A pallet truck's battery and pump ride in an upright box on the heels of its forks, and this part is the box's left wall. Measured forward from the heel's rear face and up from the fork's underside, it meets a 6 mm heel plate 275 high, a battery shelf at height 600, a front sheet whose face is at 178 and which folds back at height 787 into a flat roof that ends at 80, and the housing of a 34.75 mm lifting shaft at (45, 87), which brings about 22 kN. A rear cover laps over the wall outside, its front edge running from (40, 275) to (80, 787) and its roof sloping from there down to (0, 740), with M5 screws at (32, 325) and (60, 695); the shaft must go in or out sideways, and 200 are needed a year.

The lower part carries the lifting shaft and the upper part mostly closes the box, but one flat plate does both and keeps shelf, front and heel square for welding. I use 5 mm S355, cut by laser. The shaft's housing is welded to the wall and to the heel plate, so its 22 kN doesn't bend the wall alone.

A 36 mm hole in line with the housing lets the shaft be pushed through from outside.

Above the heel plate the rear edge steps forward and leans with the cover, and stays 20 to 24 mm behind the cover's front edge up to the slope of the roof. That lap hides the joint and holds two M5 threads, about six turns each in 5 mm plate. The back stays open for service. Edges are brushed, and the wall is powder coated with the frame.

The part in build123d (millimetres):

```python
"""Left box side, lying flat. x runs backward, with the heel's rear face at x = 465; y runs up, with the fork's underside at y = 145."""

from math import asin, cos, degrees, radians, sin, tan
from build123d import *

def polar(length, angle, start=(0, 0)):
    """The point that lies so far from start, at that angle."""
    return start[0] + length * cos(radians(angle)), start[1] + length * sin(radians(angle))


LENGTH = 1615
HEIGHT = 2000
LIFT = 115
EDGE = 0.2  # the cut edges that a hand meets are brushed to this break before they are coated
FORK_L = 1150
FORK_H = 50
HEEL = LENGTH - FORK_L
FORK_TOP = 80 + LIFT
FORK_LOW = FORK_TOP - FORK_H
CRANK_L = 255
CRANK_TILT = degrees(asin(LIFT / 2 / CRANK_L))
CRANK_PIN = (172, 175)
CROSS = polar(CRANK_L, CRANK_TILT, CRANK_PIN)
BOX_FRONT = 287
BOX_TOP = 932
BOX_ROOF = 385
BOX_T = 5
HEEL_TOP = 420
COVER_EDGE = 425
COVER_LAP = 20
BOX_SCREWS = ((433, 470), (405, 840))
CUT = Mode.SUBTRACT


def facing(edges, on):
    face = Face(Wire(edges))
    return on * (face if face.normal_at().Z > 0 else -face)


def outline(*corners, on=Plane.XY):
    """A face through corners (x, y). A third number rounds that corner; a negative one chamfers it."""
    points, edges, ends = [Vector(c[0], c[1]) for c in corners], [], []
    for k, (p, corner) in enumerate(zip(points, corners)):
        size = corner[2] if len(corner) > 2 else 0
        a, b = (points[k - 1] - p).normalized(), (points[(k + 1) % len(points)] - p).normalized()
        half = radians(a.get_angle(b)) / 2
        run = size / tan(half) if size > 0 else -size
        ends.append((p + a * run, p + b * run))
        if size > 0:
            edges.append(Edge.make_three_point_arc(ends[k][0], p + (a + b).normalized() * (size / sin(half) - size), ends[k][1]))
        elif size < 0:
            edges.append(Edge.make_line(*ends[k]))
    edges += [Edge.make_line(a[1], b[0]) for a, b in zip(ends, ends[1:] + ends[:1]) if (a[1] - b[0]).length > 1e-6]
    return facing(edges, on)


def drill(points, d, on=Plane.XY, depth=None):
    """Holes from a plane down to a depth, or right through both ways."""
    with Locations(on), Locations(*[p[:2] for p in points]):
        Cylinder(d / 2, depth or 2 * HEIGHT, align=(Align.CENTER, Align.CENTER, Align.MAX if depth else Align.CENTER), mode=CUT)


def break_edges(sheet, thickness, size, root=()):
    """Breaks the cut edges on both faces of a sheet piece, but for holes too small for a finger, and the edges at a fold's root, between those two heights."""
    beside = {}
    for face in sheet.faces():
        for edge in face.edges():
            beside.setdefault(edge, []).append(face)
    sharp = ShapeList(edge for edge, faces in beside.items() if faces[0].normal_at(edge @ 0.5).dot(faces[-1].normal_at(edge @ 0.5)) < 0.9)
    if root:
        sharp -= sharp.filter_by_position(Axis.Z, *root)
    if size:
        chamfer([edge for edge in sharp if (edge.radius > 10 if edge.is_closed else abs(edge.length - thickness) > 0.02)], size)


edge = EDGE
fittings = []
edge = edge

with BuildPart() as side:
    extrude(outline((BOX_FRONT, FORK_LOW, 5), (HEEL, FORK_LOW), (HEEL, HEEL_TOP), (COVER_EDGE + COVER_LAP, HEEL_TOP), (BOX_ROOF + COVER_LAP + 6, BOX_TOP - 24),
                    (BOX_ROOF - 4, BOX_TOP), (BOX_FRONT, BOX_TOP, 2)), BOX_T)
    drill([CROSS], 36)
    drill(BOX_SCREWS, 5)
    if fittings:
        drill(fittings, 16.5)
    break_edges(side, BOX_T, edge)

result = side.part
```
